A micro servo needs a lid under its motor and control board, 30,000 times a year. Measure down from the seam, and along Y from the middle of the case. The case above is 11.8 x 22.8 mm there, with two lips 0.4 thick, 7.6 long and 0.6 deep hanging inside its long walls, centred on Y 3.4. The motor, 10 mm across, stands at Y -5.78 and ends at 5.8; its tags and wires reach 6.4. The board's underside lies on the seam plane, from Y -1.9 to 9.7, and must be held up against its supports at Y -0.3 and 7.1 near both long walls. Two pegs of the case above, 1.0 across, grip it at X 3.75 and those same Y, and reach 0.4. A soft grommet for the lead needs a notch 4.8 wide and 2.4 high in the +Y end wall, centred at 0.6. Four 1.2 screws on 9.2 x 20.2, with heads 2.2 across and 1.0 high, come from below and clamp the stack. The frame leaves 12.4 mm of width and 10 mm of depth; use is indoors.

The seam must always shut, whatever the motor and board measure. So nothing rigid in this lid may touch them. Ledges stop 0.2 mm short of the board and the motor, and four small pips on the board's ledges stand 0.12 mm too high, 0.32 mm over their ledges, and are crushed to fit. A 0.8 mm board can be 0.08 mm thin: pips only 0.04 mm too high would miss it by 0.04 mm and leave it to its pegs, while these still press it by 0.04 mm. A board 0.08 mm over its size still leaves 0.12 mm of them.

The motor's ledges are only a back-stop, and over a flat floor they would come too late. The motor's tags would have just 0.1 mm to it, so a long motor or a high solder joint would land there first and could hold the seam open. So the floor has a recess 0.2 mm deep under the tags and wires, 4.6 mm wide on the middle line and from Y -3.8 to 1. That gives them 0.3 mm and leaves 0.7 mm of floor.

It is moulded in PA6-GF30, 7.4 mm deep with a 0.9 mm floor and half a degree of draft. Round the motor the end wall comes down to about 0.5 mm, so a window 2.8 mm wide opens most of that strip.

The corners are relieved by 0.6 mm for the screw heads, which then stand 0.4 mm below the floor, well inside the depth allowed. The screws pass through 1.3 mm holes. Grooves for the lips have 0.1 mm of play, and the grommet's notch is open at the seam, so the grommet is simply laid in.

CAD program (CadQuery, mm):

```python
"""Bottom case. Z runs up from its underside, so the seam lies at 7.4."""

import math
import cadquery as cq

WIDTH = 12
LENGTH = 23
CORNER_R = 1.0
DRAFT = 0.5
LOWER_SEAM = 7.4
UPPER_SEAM = 18.5
OUTPUT_Y = 6
WINDOW_W = 2.8  # the motor's can shows through the end wall
WINDOW_FROM = 2.8
WINDOW_TO = 13  # upper end
RELIEF = 2.6
RELIEF_DEPTH = 0.6
FOOT_R = 0.25
SCREW_PITCH = (9.2, 20.2)
CLEARANCE_D = 1.3
FINE, COARSE = 0.2, 0.3  # modules of stages 1 to 3, and of stage 4
MOTOR_PINION_TEETH, WHEEL_1_TEETH = 9, 47
PINION_3_TEETH, OUTPUT_TEETH = 12, 29
PINION_3_SHIFT, OUTPUT_SHIFT = 0.3, -0.2
CENTRE_Y = OUTPUT_Y - COARSE * ((PINION_3_TEETH + OUTPUT_TEETH) / 2 + PINION_3_SHIFT + OUTPUT_SHIFT)
MOTOR_Y = CENTRE_Y - FINE * (MOTOR_PINION_TEETH + WHEEL_1_TEETH) / 2  # stages 1 to 3 have one centre distance
END_PLAY = 0.1
MOTOR_D, MOTOR_L = 10, 12
MOTOR_FACE = 13.6
POCKET_PLAY = 0.1
LEDGE_Y = (-0.3, 7.1)  # ribs above and below the board
WALL = 0.9
INNER_R, FLOOR_R = 0.3, 0.2
LIP_T, LIP_H = 0.4, 0.6
LOWER_LIP_PLAY = 0.1
LOWER_LIP_Y, LOWER_LIP_L = 3.4, 7.6
BAY_FROM, BAY_TO = -2, 10.55
BAY_POST_R = 1.4
RIB_T = 0.8
BACKSTOP = 0.2  # the bottom case's ledges stand this far off the board and the motor, so that they don't hold the seam open
CRUSH_X, CRUSH_D, CRUSH = 4.7, 0.5, 0.12  # pips on those ledges are crushed against the board, even one 0.08 thin
LEDGE_W = 1.2
LEDGE_X = 4.4  # their inner ends
MOTOR_LEDGE = (4.55, 1.3)  # middle and length, from the motor's axis
TAG_RECESS_W, TAG_RECESS_DEPTH = 4.6, 0.2  # in the floor, so that the motor's tags and wires don't land before its rim
TAG_RECESS_FROM, TAG_RECESS_TO = -3.8, 1
LEAD_Z = 6.8
GROMMET_NOTCH = (4.8, 2.4)  # in the end wall
SLOPE = math.tan(math.radians(DRAFT))
POCKET_R = (MOTOR_D + POCKET_PLAY) / 2 + SLOPE * (MOTOR_FACE - LOWER_SEAM)  # the motor's pocket at its mouth


def level(z):
    return cq.Workplane("XY", origin=(0, 0, z))


def outline(z):
    """The case's outline at height z: it is widest at the upper seam, and draws in from there both ways."""
    draw = SLOPE * abs(z - UPPER_SEAM)
    return cq.Sketch().rect(WIDTH - 2 * draw, LENGTH - 2 * draw).vertices().fillet(CORNER_R - draw)


def cup(plan, depth):
    """What a core takes out: drafted from its mouth, and rounded at its floor."""
    return plan.extrude(-depth, taper=DRAFT).faces("<Z").edges().fillet(FLOOR_R)


def board_bay(depth):
    """A hollow from its mouth at the seam; a screw post stays in each corner beside the output."""
    post_x = SCREW_PITCH[0] / 2 - BAY_POST_R
    post_y = SCREW_PITCH[1] / 2 - BAY_POST_R
    plan = (
        cq.Sketch()
        .polygon([
            (-POCKET_R, BAY_FROM),
            (POCKET_R, BAY_FROM),
            (POCKET_R, post_y),
            (post_x, post_y),
            (post_x, BAY_TO),
            (-post_x, BAY_TO),
            (-post_x, post_y),
            (-POCKET_R, post_y),
            (-POCKET_R, BAY_FROM),
        ])
        .vertices("not (<X or >X or >Y)")
        .fillet(BAY_POST_R)
        .reset()
        .vertices("<X or >X or >Y")
        .fillet(INNER_R)
    )
    return cup(level(LOWER_SEAM).placeSketch(plan), depth)


def motor_pocket(depth):
    return cup(level(LOWER_SEAM).center(0, MOTOR_Y).circle(POCKET_R), depth)


def ledges(height):
    """Four ribs on the side walls: they stand under the board's supports in the case above, and the pips on them press it there."""
    spread = 2 * SLOPE * height  # they are widest at the floor
    middle = (LEDGE_X + POCKET_R + END_PLAY) / 2
    return (
        level(WALL)
        .pushPoints([(side * middle, y) for side in (-1, 1) for y in LEDGE_Y])
        .rect(POCKET_R + END_PLAY - LEDGE_X + spread, LEDGE_W + spread)
        .extrude(height, taper=DRAFT)
    )


def lips(play):
    """The steps that line up the seam and shut it against dust, along the inner edge of the side walls."""
    inward = LIP_T / 2
    x = POCKET_R + (LIP_T + play - inward) / 2
    return (
        level(LOWER_SEAM)
        .pushPoints([(-x, LOWER_LIP_Y), (x, LOWER_LIP_Y)])
        .rect(LIP_T + play + inward, LOWER_LIP_L + 2 * play)
        .extrude(-LIP_H - END_PLAY)
    )


def pips():
    cone = cq.Solid.makeCone(CRUSH_D / 2, CRUSH_D / 4, BACKSTOP + CRUSH)
    return (
        level(LOWER_SEAM - BACKSTOP)
        .pushPoints([(side * CRUSH_X, y) for side in (-1, 1) for y in LEDGE_Y])
        .eachpoint(lambda loc: cone.moved(loc), True)
    )


def wall_openings():
    """The motor window and the grommet's notch; both cross the lower seam."""
    flare = WINDOW_W / 2
    window = (
        cq.Workplane("XZ", origin=(0, -LENGTH / 2, 0))
        .polyline([
            (side * (flare - SLOPE * abs(z - LOWER_SEAM)), z)
            for side in (1, -1)
            for z in (WINDOW_FROM, LOWER_SEAM, WINDOW_TO)[::side]
        ])
        .close()
        .extrude(-2 * WALL)
    )
    notch = cq.Workplane("XY").box(GROMMET_NOTCH[0], 3 * WALL, GROMMET_NOTCH[1]).translate((0, LENGTH / 2, LEAD_Z))
    return window.union(notch)


def screw_holes(start, end):
    return level(start).rarray(*SCREW_PITCH, 2, 2).circle(CLEARANCE_D / 2).extrude(end - start)


def bottom_case_skin():
    """The bottom case before it is hollowed, with the reliefs for the screw heads."""
    reliefs = (
        cq.Workplane("XY")
        .rarray(WIDTH, LENGTH, 2, 2)
        .rect(2 * RELIEF, 2 * RELIEF)
        .extrude(RELIEF_DEPTH)
        .edges("|Z")
        .fillet(CORNER_R)
    )
    return (
        level(LOWER_SEAM)
        .placeSketch(outline(LOWER_SEAM))
        .extrude(-LOWER_SEAM, taper=DRAFT)
        .faces("<Z")
        .edges()
        .fillet(FOOT_R)
        .cut(reliefs)
    )


motor_end = MOTOR_FACE - MOTOR_L

# ledges under the motor's rim
motor_ledges = (
    cq.Workplane("XY", origin=(0, MOTOR_Y, WALL))
    .polarArray(MOTOR_LEDGE[0], 180, 180, 3)
    .rect(MOTOR_LEDGE[1], RIB_T)
    .extrude(motor_end - BACKSTOP - WALL)
)

# recess under the motor's tags and wires
tag_recess = (
    cq.Workplane("XY")
    .box(TAG_RECESS_W, TAG_RECESS_TO - TAG_RECESS_FROM, 2 * TAG_RECESS_DEPTH)
    .translate((0, (TAG_RECESS_FROM + TAG_RECESS_TO) / 2, WALL))
)

result = (
    bottom_case_skin()
    .cut(board_bay(LOWER_SEAM - WALL))
    .union(ledges(LOWER_SEAM - BACKSTOP - WALL))
    .cut(motor_pocket(LOWER_SEAM - WALL))
    .cut(lips(LOWER_LIP_PLAY))
    .union(pips())
    .union(motor_ledges)
    .cut(tag_recess)
    .cut(screw_holes(RELIEF_DEPTH, LOWER_SEAM))
    .cut(wall_openings())
)
```
